Please design the base that ties a boat's steering ram to a shelf in the stern locker. Measure heights from the shelf.

- Shelf: four M8 bolts on a 90 mm square, with 15 mm washers.
- Swivel pin: upright and central, 31.96 mm in diameter. Its 35.5 mm collar rests on your part at 42 mm. The pin ends 0.5 mm above the shelf, and a circlip, 40 mm over its lugs, grips it between 3.2 and 4.7 mm. The pin is stainless steel, and is bonded into your part with a demountable retaining compound.
- A foam sealing washer, 48 mm across, lies round the collar on the same face.
- The ram above tips 5° each way. Outside a 52 mm circle round the pin, stay below 40 mm.

The pin is pushed and pulled sideways with up to 11.8 kN at a height of 72 mm. Salt spray and bilge damp are normal. We need 600 a year.

The load is a sideways 11.8 kN acting 30 mm above the seat, so the pin needs a long socket in a stiff base. I sand cast it in A356, heat-treated to T6 for a yield of 165 MPa, because a domed shape would waste most of a solid block. It is painted against salt, except in the bore, where paint would fill the pin's 0.04 mm of play. There the retaining compound keeps salt water from between the aluminium and the stainless pin, and stops fretting.

The bore is 32 mm and bears over 36.4 mm below its chamfer. Its peak pressure is 11,800 / (32 × 36.4) + 6 × 11,800 × 48.8 / (32 × 36.4²) = 92 MPa.

The base is 116 mm square and 18 mm thick. A dome spreads the pin's moment into it, and the boss ends 49 mm across, enough for the foam washer. A 46 × 5 mm pocket underneath gives the circlip room above the shelf. The 9 mm bolt holes have 17 mm spot faces, because the cast top is not flat enough for washers. Outside walls have 2° of draft.

The model, in build123d:

```python
"""Foot."""

from collections import namedtuple
from math import radians, tan
from build123d import *

Z = Vector(0, 0, 1)
DRILL_POINT, SEAL_LEAD = 140, 20  # degrees: a drill's point, and the lead-in cone for a seal, which this part doesn't have
Step = namedtuple("Step", "kind d depth pitch start", defaults=[0, 0])
Holes = namedtuple("Holes", "name mouths along steps")


def drilled(d, depth):
    return [Step("drill", d, depth)]


def flat_bottomed(d, depth):
    return [Step("flat", d, depth)]


def milled(d, depth):
    return [Step("mill", d, depth)]


def sunk(d, start=0):
    """A countersink, or on a large bore a chamfer."""
    return [Step("sink", d, start + (d / 2 if d < 15 else 2), start=start)]


def bored(d, depth):
    return flat_bottomed(round(d - 0.4, 1), depth) + [Step("bore", d, depth)]


def corners(a, b):
    return [(i * a, j * b) for i in (-1, 1) for j in (-1, 1)]


FOOT_W, FOOT_T, FOOT_R, FOOT_EDGE, FOOT_DRAFT = 116, 18, 14, 3, 2
FOOT_PITCH, FOOT_HOLE, FOOT_SPOT_D = 90, 9, 17  # four M8 bolts
DOME_D, DOME_H, BOSS_D, BOSS_H = 100, 30, 50, 42
CLIP_POCKET_D = 46
CLIP_POCKET_H = 5
PIN_SHANK = 32
FOOT_HOLES = [
    Holes("pin seat", [(0, 0, BOSS_H)], -Z, bored(PIN_SHANK, BOSS_H - CLIP_POCKET_H + 1) + sunk(PIN_SHANK + 1.2)),
    Holes("bolt holes", [(x, y, FOOT_T) for x, y in corners(FOOT_PITCH / 2, FOOT_PITCH / 2)], -Z, flat_bottomed(FOOT_SPOT_D, 1.5) + drilled(FOOT_HOLE, FOOT_T + 0.5)),
    Holes("circlip pocket", [(0, 0, 0)], Z, milled(CLIP_POCKET_D, CLIP_POCKET_H)),
]


def hole_section(steps):
    """The half section of a stepped hole that runs along Z from z = 0."""
    with BuildSketch(Plane.XZ) as section:
        for kind, d, depth, _, start in steps:
            point = d / 2 / tan(radians(DRILL_POINT / 2)) if kind == "drill" else 0
            mouth, rim = start if kind == "groove" else -0.5, start if kind in ("sink", "lead") else depth
            throat = d / 2 - (depth - rim) * (tan(radians(SEAL_LEAD)) if kind == "lead" else 1)
            Polygon((0, mouth), (d / 2, mouth), (d / 2, rim), *[(throat, depth)] * (0.01 < throat < d / 2), (0, depth + point), align=None)
    return section.sketch


def cut_holes(table):
    for holes in table:
        section = hole_section(holes.steps)
        for mouth in holes.mouths:
            revolve(Plane(mouth, z_dir=holes.along) * section, Axis(mouth, holes.along), mode=Mode.SUBTRACT)


def foot_casting(stock=0):
    """The foot as cast; stock stands on its underside and on the boss."""
    with BuildPart() as part:
        with BuildSketch(Plane.XY.offset(-stock)):
            grown = stock * tan(radians(FOOT_DRAFT))
            RectangleRounded(FOOT_W + 2 * grown, FOOT_W + 2 * grown, FOOT_R + grown)
        extrude(amount=FOOT_T + stock, taper=FOOT_DRAFT)
        fillet(part.edges().group_by(Axis.Z)[-1], FOOT_EDGE)
        top = BOSS_H + stock
        with BuildSketch(Plane.XZ) as dome:
            with BuildLine():
                rim = ThreePointArc((DOME_D / 2, FOOT_T), ((DOME_D + BOSS_D) / 4 + 1, FOOT_T + 0.7 * (DOME_H - FOOT_T)), (BOSS_D / 2, DOME_H))
                Polyline(rim @ 1, (BOSS_D / 2 - (top - DOME_H) * tan(radians(FOOT_DRAFT)), top), (0, top), (0, FOOT_T), rim @ 0)
            make_face()
            fillet([v for v in dome.vertices() if abs(v.Y - DOME_H) < 0.01], FOOT_EDGE)
        revolve(axis=Axis.Z)
    return part.part


with BuildPart() as part:
    add(foot_casting())
    cut_holes(FOOT_HOLES)

result = part.part
```
